Purpose: stop a cylinder's piston from turning while it slides. The block sits in the piston and runs along a rib in the barrel.

All heights are from the barrel's axis.

- Pocket in the aluminium piston: 20 wide, 46 long, corners R3.5, floor at 23 mm. It is open toward the barrel, and the rib passes out at both ends.
- Barrel bore: 63 mm, anodised aluminium.
- Rib: 12 wide, tip at 26 mm, corners R0.6, greased.

The piston tries to turn with 4.8 N m in steady work and 9.2 N m at the peak, either way, while sliding at up to 250 mm/s. Play beside the rib should stay near 0.3 mm. At assembly the barrel is pushed over the piston blind, and the rib must find its way in. Quantity: 600 a year.

Turning force first: 4.8 N m at 28 mm from the axis is 170 N on one flank of the rib. The flank touches over about 40 x 3.4 mm, so the pressure is 1.2 MPa, and 2.4 at the peak. Greased acetal stands that, and it does not scratch the anodised rib.

I mill it from sheet. The block is 20.08 x 46.08 mm, a 0.08 mm press fit that holds it without screws. It is 7 mm high, up to 30 mm from the axis. At that height its square corners would touch the 63 mm bore, so the top edges have a 1.2 mm chamfer.

The channel is milled 12.38 wide, with 0.7 mm under the rib's tip so that only the flanks bear. At both ends it flares by 1.5 mm a side over 3 mm, which leads the rib in. Under the channel 2.3 mm of plastic remains.

The press fit pushes the channel's walls in by 0.04 mm each. A channel milled to 12.3 mm would close to 12.22 mm in the piston and leave 0.22 mm of play beside the rib, 0.08 less than asked. At 12.38 mm it closes to 12.3 mm and leaves the 0.3 mm.

CAD program (CadQuery, mm):

```python
"""Wear block. z = 0 is the pocket's floor, 23 mm from the barrel's axis; z points to the barrel's wall and y runs along the rib."""

import cadquery as cq

edge = 0.5
rib_w = 12
rib_tip = 26
wear_w = 20
wear_l = 46
wear_r = 3.5
wear_floor = 23
wear_top = 30
wear_tight, rib_play, rib_room, wear_edge = 0.08, 0.3, 0.7, 1.2  # in its pocket, beside the rib, under the rib, and the chamfer that clears the bore
flare_w, flare_l = 1.5, 3  # the channel's mouths lead the rib in


def flared_channel(width, length, plane):
    """The floor of a channel along the plane's y, with a lead-in at both ends."""
    flank = [(width / 2 + flare_w, -length / 2), (width / 2, flare_l - length / 2), (width / 2, length / 2 - flare_l), (width / 2 + flare_w, length / 2)]
    return plane.polyline(flank + [(-x, -y) for x, y in flank]).close()


block = (
    cq.Workplane("XY")
    .rect(wear_w + wear_tight, wear_l + wear_tight)
    .extrude(wear_top - wear_floor)
    .edges("|Z")
    .fillet(wear_r + wear_tight / 2)
    .faces(">Z")
    .edges()
    .chamfer(wear_edge)
    .faces("<Z")
    .edges()
    .chamfer(edge)
)

# The press fit closes the channel by wear_tight, so it is milled wider by as much
channel = flared_channel(
    rib_w + rib_play + wear_tight,
    wear_l + wear_tight,
    cq.Workplane("XY", origin=(0, 0, rib_tip - rib_room - wear_floor)),
).extrude(wear_top)

result = block.cut(channel)
```
